Four low boards enclose a robot's cargo bed, each a welded frame 150 mm high, and this is the upright at either end of a frame. Long 20 mm square tubes meet it at top and bottom, and a thin steel sheet is welded across one face. On the boards that fold down, a 5 mm steel tongue is also welded to its inner side, from 80 to 130 mm above the frame's lower edge; on the other two it is the edge of a 5 mm steel pad, lying against the sheet, from 58 to 130 mm. A person stepping on a corner of the lowered board then bends the upright with 63 N m beside the tongue and pushes 2.3 kN along it. The frames are welded all round and then painted, and stand in rain. Each robot has eight, so 8,000 are needed a year.

One upright for all four boards means a single saw setting, so the worst board sizes it. In 20 mm square S355 tube with a 1.5 mm wall, 63 N m gives about 105 MPa and the push adds 21 MPa, so nothing heavier is needed.

The ends are mitred at 45° to meet the long tubes, with 150 mm on the outer side and 110 mm on the inner. The mitres close the frame's corners without caps.

Once the last corner is welded, the air inside has no way out; as it heats, it would blow through the molten seam. A 4 mm hole at mid-length, through one wall only, vents it. The hole is drilled in a jig after sawing. It goes through the outer wall, where nothing is welded; in the inner wall it would lie only 3 mm from the tongue or the pad, and their welds could run into it. Left open, it would let rain into the frame, whose lower tube has no drain, so each hole is closed with sealant after painting. The sealant is wiped flush, because the folding boards shut 3 mm from the ends of the fixed ones.

The model, in CadQuery:

```python
"""Board stile. x runs up it, from 10 mm above the frame's lower edge; +y is its inner side."""

import math
import cadquery as cq

VENT_D = 4
FRAME = 20
BOARD_H = 150
FRAME_WALL = 1.5


def tan(degrees):
    return math.tan(math.radians(degrees))


def box_tube(length, w, h, wall, start=0, end=0):
    """Hollow section from x = 0 to length, w along y and h along z, its ends mitred about z."""
    section = cq.Workplane("YZ", origin=(-w, 0, 0))
    bore = (
        section.rect(w - 2 * wall, h - 2 * wall)
        .extrude(length + 2 * w)
        .edges("|X")
        .fillet(0.5 * wall)
    )
    tube = (
        section.rect(w, h)
        .extrude(length + 2 * w)
        .edges("|X")
        .fillet(1.5 * wall)
        .cut(bore)
    )
    mitres = (
        cq.Workplane("XY")
        .polyline(
            [
                (-w * tan(start), -w),
                (length - w * tan(end), -w),
                (length + w * tan(end), w),
                (w * tan(start), w),
            ]
        )
        .close()
        .extrude(h, both=True)
    )
    return tube.intersect(mitres)


def frame_tube(outside, wall=FRAME_WALL):
    return box_tube(outside - FRAME, FRAME, FRAME, wall, 45, -45)


vent = (
    cq.Workplane("XZ", origin=((BOARD_H - FRAME) / 2, 0, 0))
    .circle(VENT_D / 2)  # vent for welding, sealed after painting
    .extrude(FRAME)  # through the outer wall, clear of the welds
)

result = frame_tube(BOARD_H).cut(vent)
```
